A toothed belt runs in a shallow pocket in the side of a robot's forearm. This part closes the pocket against spatter, dust and fingers.

Positions are along the forearm from the wrist axis, plus toward the elbow, and up or down from the centreline. The pocket runs from −30 to 157 and 33 either way. The flat face round it runs from −43 to 180 and 43 either way, with both front corners cut off at 45 degrees, from 20 up at −48 to 43 up at −25. M4 threads wait at 27, 76 and 125, 37.5 up and down, and at −35 and 165, 24 up and down.

The pulleys turn only 0.5 mm below the face. People lean on it, so reckon with 100 N in the middle. It comes off for belt changes. 200 a year.

With pulleys 0.5 mm underneath, stiffness decides the thickness. Treating the cover as a long plate on screw rows 75 mm apart, 100 N bends it by 0.185 × 100 × 75² / (70,000 × 3³) = 0.055 mm at 3 mm thick. At 1.5 mm it would be 0.44 mm, almost touching.

So it is a flat 3 mm sheet of 5052 aluminium, laser cut and powder coated. It needs no bends and no tooling.

The outline is 215 × 84 mm with four cut corners. It stays just inside the forearm's face and overlaps the pocket on every side. Ten 4.5 mm holes match the M4 threads and hold the edge down all round.

CAD program (CadQuery, mm):

```python
"""Side cover."""

import cadquery as cq


def grid(us, vs):
    return [(u, v) for u in us for v in vs]


def mirrored(half):
    """An outline from its half at v > 0."""
    return [*half, *[(u, -v) for u, v in reversed(half)]]


CLEAR = {3: 3.4, 4: 4.5, 5: 5.5, 6: 6.6, 8: 9, 10: 11, 16: 17.5}
SIDE_COVER, SIDE_COVER_T = mirrored([(173, 25), (156, 42), (-25, 42), (-42, 25)]), 3
SIDE_SCREWS = [*grid((27, 76, 125), (-37.5, 37.5)), *grid((-35, 165), (-24, 24))]

result = (
    cq.Workplane("XY")
    .polyline(SIDE_COVER)
    .close()
    .pushPoints(SIDE_SCREWS)
    .circle(CLEAR[4] / 2)
    .extrude(SIDE_COVER_T)
)
```
